On its right side a robotic mower has a thin curved apron under its sensor turret, with a rubbing guard outside it. We need a part that backs this apron from inside, so that a sideways knock goes into the chassis. Take the turret's upright axis as datum, with x forward and y to the left. The apron's inner face has a radius of 113.1 mm at the height concerned. Two chassis posts for 3.9 mm thread-forming screws stand at x −33 and x 25, both at y −70, and end 108.5 mm above the ground. The chassis wall is at y −55. The worst load is the mower lying on this side, 155 N towards the chassis. Mud and water reach the part; 50,000 a year.

A push from the side has to cross about 40 mm from the apron to the two posts without the part buckling. A flat plate does this, loaded in its own plane: 3 mm thick, 84 mm long, and screwed up against the posts from below.

Its outer edge is an arc of 113 mm radius about the turret's axis. It lies just inside the apron, so the apron meets it along the whole arc after bending very little. Seven ribs underneath, 4 mm deep and 12 mm apart, run in the direction of the push and keep the plate from buckling.

The round guard touches the ground at x 0, which is nearer the front post, so the front screw takes the larger share: 155 × 33 / 58 = 88 N. On a 3.9 mm screw in a 3 mm plate that is 88 / 11.7 = 7.5 MPa, which glass-filled polypropylene bears well. The material is also cheap and doesn't mind water, and nobody sees the part. It is injection moulded, parted at its flat upper face.

CAD program (CadQuery, mm):

```python
"""Guard brace. A ribbed plate that backs the turret's apron, and leads a knock on the side guard into the chassis.
Drawn in the mower's coordinates: the turret's axis stands at x 271, y -94, and z is the height above the ground."""

import math
import cadquery as cq

TURRET, TURRET_R = (271, -94), 118
WALL = 3
DRAFT = 1
CLEAR = 4.4
BUMPER_TOP = 108.5
STRIP_POSTS = [(238, 164), (296, 164)]
GUARD_POSTS = [(x, -y) for x, y in STRIP_POSTS]
X0, X1, Y0, Y1 = 226, 310, -220, -151

under_face = BUMPER_TOP - WALL

# A rounded plate that narrows by its draft on the way down
outline = cq.Sketch().rect(X1 - X0, Y1 - Y0).vertices().fillet(3)
plate = (
    cq.Workplane("XY", origin=((X0 + X1) / 2, (Y0 + Y1) / 2, BUMPER_TOP))
    .placeSketch(outline)
    .extrude(-WALL, taper=DRAFT)
)

# Upright ribs: thick at the tip, thicker at the root
rib_top, rib_height, rib_draft = -171, 5, 0.5
rib_root = 1.6 + 2 * rib_height * math.tan(math.radians(rib_draft))
ribs = (
    cq.Workplane("XY", origin=(0, 0, under_face + 1))
    .pushPoints([(x, (rib_top + Y0) / 2) for x in range(X0 + 6, X1, 12)])
    .rect(rib_root, rib_top - Y0)
    .extrude(-rib_height, taper=rib_draft)
)

# The turret's apron, wider at its root
apron_height = WALL + 5
apron_r = TURRET_R - 5
apron = (
    cq.Workplane("XY", origin=(*TURRET, BUMPER_TOP))
    .circle(apron_r + apron_height * math.tan(math.radians(DRAFT)))
    .extrude(-apron_height, taper=DRAFT)
)

result = (
    plate.union(ribs)
    .intersect(apron)
    .faces(">Z")
    .workplane(origin=(0, 0, BUMPER_TOP))
    .pushPoints(GUARD_POSTS)
    .hole(CLEAR)
)
```
